An encoder at the rear of a servo motor stands on this base, which centres it on the motor's shaft. Datum: the base's foot; z runs away from the motor, sizes in mm.

- Motor housing: a 40 bore, 1 deep, with its floor at z 0. Two M2 threads at x ±22.5 start at z 1, inside a 52 recess.
- Screening plate: 35.8 across, z 0.5 to 1.5, put in from below.
- Resolver core: 27.9 across, z 3.7 to 6.2, resting on its outermost 0.9. Windings inside radius 12.95 hang below it. Two lugs 4 × 6.4 at radius 14.4, 210°, set its angle: one on top of the core, z 6.2 to 7, and one under it, z 2.9 to 3.7.
- Gear casing: 37.46 across, standing at z 7. Three 2.2 tapping screws at radius 16, at 60, 180 and 300°, reach down to z 2.5.
- A 10 sleeve turns in the middle.
- Small gears mesh across this joint, so all seats must share one axis.
- Around 90 °C. 20,000 a year.

The shape suits a moulding, but the gears need truer seats than a mould gives. So it is moulded in PPS with 40 % glass, which stays stiff at 90 °C and does not disturb the resolver. It has 0.2 mm of stock on the seats, which are then turned.

The register is 39.96 mm, for the 40 mm bore. Above it come a 28 mm seat for the core and a 37.5 mm seat for the casing, inside a rim 1 mm high.

Walls are mostly 1.2 to 2 mm thick. Under the core is only a narrow ledge, from radius 13.05 mm, so the windings hang free. A notch beside the seat takes the lugs and clocks the resolver; it runs down through the ledge, to let the lower lug pass.

Two ears, 2.5 mm thick, take the M2 screws. Three bosses hold the tapping screws over 4.5 mm, their points included. They end at z 1.5, where the screening plate lies against them.

The part in build123d (millimetres):

```python
"""Encoder base. Its register and its two seats are turned: they centre the gears and the main resolver on the shaft."""

from math import cos, hypot, radians, sin
from build123d import *

PLAY = 0.04
MOULD_PLAY = 0.1
MOULD_STOCK = 0.2
CASTING_AT = 73.5
SHEET = 0.5
RECESS_FLOOR = 31
ENCODER_AT, BASE_D, BASE_WALL, BASE_DECK, BASE_RIM = 103.5, 40, 2, 7, 1
BASE_EAR_R = 22.5
BASE_EAR_W = 4.6
BASE_EAR_T = 2.5
BASE_SCREW = 2
SHIELD_Z = 0.5
SHIELD_T = 1
INSULATOR_T = 0.8
RING_OUT = 0.45
MAIN_D = 28
MAIN_YOKE_R = 12.5
MAIN_SHEETS = 5
MAIN_Z = BASE_DECK - INSULATOR_T - MAIN_SHEETS * SHEET
CASING_D = 37.5
CASING_SCREW_R = 16
CASING_SCREW_ANGLES = (60, 180, 300)
CASING_PILOT = 1.85
MAIN_LEAD_R = 14.4
MAIN_LEAD_ANGLE = 210
HEADER = (4, 6, 1.5)
LUG_W = 6.4
ON_FLOOR = (Align.CENTER, Align.CENTER, Align.MIN)


def polar(r, angle):
    return r * cos(radians(angle)), r * sin(radians(angle))


BASE_HOLES = [(BASE_EAR_R, 0), (-BASE_EAR_R, 0)]
CASING_HOLES = [polar(CASING_SCREW_R, a) for a in CASING_SCREW_ANGLES]
ON_HEADER = Rot(0, 0, MAIN_LEAD_ANGLE) * Pos(MAIN_LEAD_R, 0)


def half_section(points, radius=0, rounded=()):
    """(radius, z) points as a sketch to revolve; the points numbered in rounded take the radius."""
    with BuildSketch(Plane.XZ) as sketch:
        Polygon(*points, align=None)
        if rounded:
            fillet([v for v in sketch.vertices() if any(hypot(v.X - points[k][0], v.Y - points[k][1]) < 1e-6 for k in rounded)], radius)
    return sketch.sketch


BASE_SEAT = ENCODER_AT - CASTING_AT
BASE_EAR_Z = RECESS_FLOOR - BASE_SEAT
BASE_REGISTER_R = (BASE_D - PLAY) / 2
BASE_TOP = BASE_DECK + BASE_RIM
BASE_REGISTER = [(BASE_REGISTER_R - 0.3, 0), (BASE_REGISTER_R, 0.3), (BASE_REGISTER_R, BASE_EAR_Z)]
BASE_SEATS = [(CASING_D / 2 + 0.3, BASE_TOP), (CASING_D / 2, BASE_DECK + 0.6), (CASING_D / 2, BASE_DECK), (MAIN_D / 2 + 0.3, BASE_DECK), (MAIN_D / 2, BASE_DECK - 0.6), (MAIN_D / 2, MAIN_Z)]


def ledge_r(yoke_r):
    """Inside of the ledge on which a resolver's core lies, clear of its insulator."""
    return yoke_r + RING_OUT + MOULD_PLAY


def lug_way(height):
    """Room for the main resolver's two lugs; it stands on z = 0."""
    with BuildPart() as way:
        with BuildSketch():
            with Locations(ON_HEADER):
                Rectangle(HEADER[0] + 4 * MOULD_PLAY, LUG_W + 2 * MOULD_PLAY)
        extrude(amount=height, taper=0.5)
    return way.part


def base_moulding():
    """With stock on its register, on both seats and under its ears."""
    skirt, ledge, deck, floor = BASE_D / 2 - BASE_WALL, ledge_r(MAIN_YOKE_R), BASE_DECK + MOULD_STOCK, MAIN_Z + MOULD_STOCK
    register, rim, seat = BASE_REGISTER_R + MOULD_STOCK, CASING_D / 2 - MOULD_STOCK, MAIN_D / 2 - MOULD_STOCK
    with BuildPart() as base:
        revolve(half_section([(skirt + 0.05, -MOULD_STOCK), (register, -MOULD_STOCK), (register, BASE_EAR_Z), (BASE_REGISTER_R, BASE_EAR_Z), (BASE_REGISTER_R - 0.15, BASE_TOP), (rim, BASE_TOP), (rim, deck),
                              (seat, deck), (seat, floor), (ledge, floor), (ledge, MAIN_Z - 1.2), (MAIN_D / 2 + 1.5, MAIN_Z - 1.2), (MAIN_D / 2 + 1.7, BASE_DECK - BASE_WALL),
                              (skirt - 0.1, BASE_DECK - BASE_WALL)]), Axis.Z)
        with BuildSketch(Plane.XY.offset(BASE_EAR_Z - MOULD_STOCK)):
            SlotCenterToCenter(2 * BASE_EAR_R, BASE_EAR_W)
            Circle(skirt + 0.5, mode=Mode.SUBTRACT)
            with Locations(*BASE_HOLES):
                Circle((BASE_SCREW + 0.2) / 2, mode=Mode.SUBTRACT)
        extrude(amount=BASE_EAR_T + MOULD_STOCK)
        # bosses for the casing's screws; the end plate lies against them
        with Locations(*[(x, y, SHIELD_Z + SHIELD_T) for x, y in CASING_HOLES]):
            Cone(2.5, 2.6, BASE_DECK - BASE_WALL - SHIELD_Z - SHIELD_T, align=ON_FLOOR)
            Cone(CASING_PILOT / 2 + 0.07, CASING_PILOT / 2 - 0.07, deck - SHIELD_Z - SHIELD_T, align=ON_FLOOR, mode=Mode.SUBTRACT)
        # seat of the main resolver, and the notch that clocks it
        with Locations((0, 0, floor)):
            Cylinder(seat, deck - floor, align=ON_FLOOR, mode=Mode.SUBTRACT)
        add(lug_way(deck), mode=Mode.SUBTRACT)
    return base.part


with BuildPart() as base:
    add(base_moulding())
    revolve(half_section([(0, -1), (0, 0), *BASE_REGISTER, (BASE_D, BASE_EAR_Z), (BASE_D, -1)]), Axis.Z, mode=Mode.SUBTRACT)
    revolve(half_section([(0, BASE_TOP), *BASE_SEATS, (0, MAIN_Z)]), Axis.Z, mode=Mode.SUBTRACT)

result = base.part
```
